- Upright shaft of a floor robot's drive. Heights run from the centre line of the wheel axle that it drives; the axle is 3.5 mm thick below the shaft's foot.
- It carries three plastic parts that must not slip or creep: a bevel pinion from about 3 to 8 mm, with room for a 2 mm hole at most; a spur gear whose hub starts at 22.3 mm; a belt pulley from 30.2 to 35.8 mm.
- It turns in plastic bearings at 17.5 to 22.1 mm and 27.3 to 29.9 mm. A wheel turret also swivels on it, from 8.1 to 17.1 mm.
- The pinion goes on from below, gear and pulley from above.
- Torque 15 mN·m running, 58 mN·m at stall; 300 rpm.
- 100,000 a year.

The gear passes the pulley's seat on its way down, so the shaft gets thinner upward: 3 mm to 22.3 mm, 2.5 mm to 30.2 mm, then 2 mm to its top at 35.5 mm. Each part stops on its own shoulder, and the gear slides freely past the pulley's knurl.

Below 8 mm the shaft is 2 mm thick, as the pinion demands. This is the weakest section that carries the stall torque: 16 × 58 / (π × 2³) = 37 MPa in shear, which is low for steel. Its foot ends at 3.8 mm and clears the axle by 2 mm.

The full 3 mm lies where the turret swivels and in the lower bearing. Small cones at the steps seat in the hubs' lead-ins.

At this volume the steps are cold-headed from C10C wire, without cutting, and the three seats are knurled afterwards.

CAD program (CadQuery, mm):

```python
"""Output shaft. Here z runs from the floor; the wheel axle's centre line, from which the brief measures, lies at z = AXLE_Z = 9.5."""

import cadquery as cq

SHAFT_D = 2
STEP_D = 2.5
MAIN_D = 3
STEP_CONE = 0.25
DRIVE_D = 19
AXLE_Z = DRIVE_D / 2
SLEEVE_TOP = 31.6
BEVEL_TOP = 8
END_PLAY = 0.1
SHAFT_FOOT, SHAFT_TOP = 13.3, 45
PINION_SEAT, GEAR_SEAT = AXLE_Z + BEVEL_TOP, SLEEVE_TOP + 2 * END_PLAY  # the shaft's shoulders for pinion and gear
BELT_Z = 42.5
PULLEY_L = 5.6
PULLEY_SEAT = BELT_Z - PULLEY_L / 2


def turned(corners):
    """Revolves a section (r, z) about an upright axis."""
    return cq.Workplane("XZ").polyline(corners).close().revolve(360, (0, 0), (0, 1))


def shoulder(z, below, above, cone=STEP_CONE):
    """Corners (r, z) of a shaft's step at z, from the diameter below to the one above, with a cone at the root of the thinner part."""
    thin, thick = sorted((below / 2, above / 2))
    corners = list(dict.fromkeys([(thick, z), (thin + cone, z), (thin, z + (cone if below > above else -cone))]))
    return corners if below > above else corners[::-1]


def shaft_section(foot, foot_d, top, *steps):
    return [(0, foot), (foot_d / 2 - 0.2, foot), (foot_d / 2, foot + 0.2), *[corner for step in steps for corner in step], (SHAFT_D / 2, top - 0.2), (SHAFT_D / 2 - 0.2, top), (0, top)]


UPPER_STEPS = shoulder(GEAR_SEAT, MAIN_D, STEP_D), shoulder(PULLEY_SEAT, STEP_D, SHAFT_D)
OUTPUT_SHAFT = shaft_section(SHAFT_FOOT, SHAFT_D, SHAFT_TOP, shoulder(PINION_SEAT, SHAFT_D, MAIN_D), *UPPER_STEPS)

result = turned(OUTPUT_SHAFT)
```
